Roof and upper sides of a survey drone's fuselage: it stands in sun and rain, and people carry the aircraft by it. Volume is 400 a year.

Measured from the arms' root, y aft, z up:

- Lower body: 82 mm wide; the shell overlaps it outside.
- Nose: meets the shell on a plane through y = −126.5, z = −12.7 that leans forward 21°. There it widens from 83 mm at the shoulder to 86 mm at the foot.
- Supports: at z = 67, at (±27, −151) and (±38.3, 112.5). Screws, 2.2 mm, come from below.
- Battery: 70 mm wide, top at z = 81.5.
- Status board: hangs with its top face at z = 86.1, on 2.2 mm screws at y = −82.5 and −25.5 on the centre line.
- Light window: 32 × 7.5 mm, lengthwise, at y = −59.
- Button: 6.4 mm, at y = −37.5.
- Arm collars: 32 mm across, leave the sides near y = 0, with their tops near z = 20.

Sun decides the plastic: ASA weathers well without paint. At this volume a mould pays for a thin shell of this size.

The wall is 1.5 mm, and the sides lean 0.75° so that it leaves the mould. The section is an arch, at most about 88 mm wide, which clears the battery's corners and stiffens the roof against a gripping hand.

The lower edge sweeps up from the belly at the nose to z = 64.5 near the tail. At the arms it is near z = 47, well above the collars.

Four 5 mm bosses stand on the supports, with 1.8 mm pilot holes for screws from below, so no screw breaks the roof. Short webs tie the rear pair to the wall. The tail's slanted edge cuts the feet of this pair off behind y = 113.4, right at the pilot hole's rim: about two thirds of each seat remain, and the boss is whole from about z = 68.7 up. The screw reaches y = 113.6, so its first thread breaks out there and can split a boss that the carrying hand loads. This must change: with (115.5, 67) as the first point of `SHELL_TAIL`, the edge passes behind the feet, which end at y = 115, and leaves them whole. Two more bosses carry the board.

The window's slot has 0.1 mm of clearance all round and the button's hole 0.3 mm. A shallow band and a thin groove run along the roof; under the groove 0.9 mm of wall remains.

The model, in CadQuery:

```python
"""Top shell."""

import math
import cadquery as cq

PILOT = 1.8  # for a 2.2 screw in plastic
BELLY = -12.7
SHELL_WALL, SHELL_DRAFT = 1.5, 0.75
SHELL_ROWS = [(-172, 41.5, 78, 67, 3), (-120, 42.2, 88.5, 74.5, 9), (-70, 43.2, 95, 80, 16), (-20, 43.5, 97.5, 82, 19), (50, 43.5, 96.5, 81, 19), (128, 43, 92.5, 76, 14)]  # y, half width, crown, shoulder, radius
SKIRT = [(-95, BELLY), (-80.5, 6.5), (-65.5, 21), (-50, 31.5), (-33.5, 38.5), (-11.5, 45), (11, 49.5), (46.5, 55), (111, 64.5)]
SHELL_TAIL = [(120, 74), (122.5, 110)]
SEAM_Y = -126.5
SEAM_TILT = 21
WINDOW_Y = -59
WINDOW_L = 32
WINDOW_W = 7.5
BUTTON_Y = -37.5
BUTTON_HOLE = 7
BAND_Y, BAND_L, BAND_W, BAND_R, BAND_DEEP = 9, 182, 14, 3, 0.3  # the sunk band round window, button and groove
SPINE_Y, SPINE_L, SPINE_W, SPINE_DEEP = 29, 104, 1.6, 0.6  # the thin groove along the roof
BOSS_D = 5
SHELL_SEAT = 67  # the shell's four bosses stand at this height
SHELL_SCREWS = [(27, -151), (38.3, 112.5)]  # x of each pair, y
LIGHT_Y = -54
LIGHT_T = 1
LIGHT_Z = 85.1
LIGHT_HOLES = 57
SIDES = (1, -1)


def tan(angle):
    return math.tan(math.radians(angle))


def arch(half, crown, shoulder, radius, low=0, lean=0.0):
    """The fuselage's section: two sides that lean in, and a round roof."""
    foot = half + (shoulder - low) * tan(lean)
    return (
        cq.Sketch()
        .segment((-half, shoulder), (-foot, low))
        .segment((-foot, low), (foot, low))
        .segment((foot, low), (half, shoulder))
        .arc((half, shoulder), (0, crown), (-half, shoulder))
        .assemble()
        .vertices(">Y")
        .fillet(radius)
        .reset()
        .wires()
        .val()
    )


def inset(half, crown, shoulder, radius, by):
    return half - by, crown - by, shoulder - by * (0.9 if radius > 5 else 0.6), max(radius - by, 1)


def cone(diameter, length, draft=1.0):
    """A boss or core pin along z that is this wide at z = 0 and grows by its draft."""
    return cq.Workplane(obj=cq.Solid.makeCone(diameter / 2, diameter / 2 + length * tan(draft), length))


def hull(wall=0.0):
    sections = [
        arch(*inset(*row, wall), BELLY - 8, SHELL_DRAFT).moved(cq.Location(cq.Plane.named("XZ", (0, y, 0))))
        for y, *row in SHELL_ROWS
    ]
    return cq.Workplane(obj=cq.Solid.makeLoft(sections))


def shell_side():
    """All that lies above the skirt's edge, between the nose seam and the tail."""
    top = SHELL_TAIL[-1][1]
    return (
        cq.Workplane("YZ")
        .workplane(offset=-80)
        .spline(SKIRT)
        .polyline(
            [*SHELL_TAIL, (SEAM_Y - (top - BELLY) * tan(SEAM_TILT), top), (SEAM_Y, BELLY)],
            includeCurrent=True,
        )
        .close()
        .extrude(160)
    )


def shell_room():
    """The inside of the top shell, with its bosses and their holes"""
    posts = [(side * x, y, SHELL_SEAT) for x, y in SHELL_SCREWS for side in SIDES]
    lights = [(0, LIGHT_Y + end * LIGHT_HOLES / 2, LIGHT_Z + LIGHT_T) for end in SIDES]
    boss, holes = cone(BOSS_D, 25, 0.6), [cone(PILOT, depth, -0.5) for depth in (8.5, 8.5, 9.5, 9.5, 9, 6.5)]
    room = hull(SHELL_WALL)
    for place in posts + lights:
        room = room.cut(boss.translate(place))
    growth = 2 * 15 * tan(0.6)
    for side in SIDES:
        tie = (
            cq.Workplane("XY", origin=(side * (SHELL_SCREWS[1][0] + 4), SHELL_SCREWS[1][1], SHELL_SEAT))
            .rect(6, 2.4)  # ties the tail bosses to the wall
            .workplane(offset=15)
            .rect(6 + growth, 2.4 + growth)
            .loft()
        )
        room = room.cut(tie)
    for place, hole in zip(posts + lights, holes):
        room = room.union(hole.translate(place))
    return room


def roof_openings():
    return (
        cq.Workplane("XY", origin=(0, 0, LIGHT_Z))
        .moveTo(0, WINDOW_Y)
        .slot2D(WINDOW_L + 0.2, WINDOW_W + 0.2, 90)
        .moveTo(0, BUTTON_Y)
        .circle(BUTTON_HOLE / 2)
        .extrude(15)
    )


def shell_outside():
    outside = hull()
    band = (
        cq.Workplane("XY", origin=(0, BAND_Y, LIGHT_Z))
        .rect(BAND_W, BAND_L)
        .extrude(15)
        .edges("|Z")
        .fillet(BAND_R)
        .cut(outside.translate((0, 0, -BAND_DEEP)))
    )
    spine = (
        cq.Workplane("XY", origin=(0, SPINE_Y, LIGHT_Z))
        .slot2D(SPINE_L, SPINE_W, 90)
        .extrude(15)
        .cut(outside.translate((0, 0, -SPINE_DEEP)))
    )
    return outside.cut(band).cut(spine)


result = shell_outside().cut(shell_room()).cut(roof_openings()).intersect(shell_side())
```
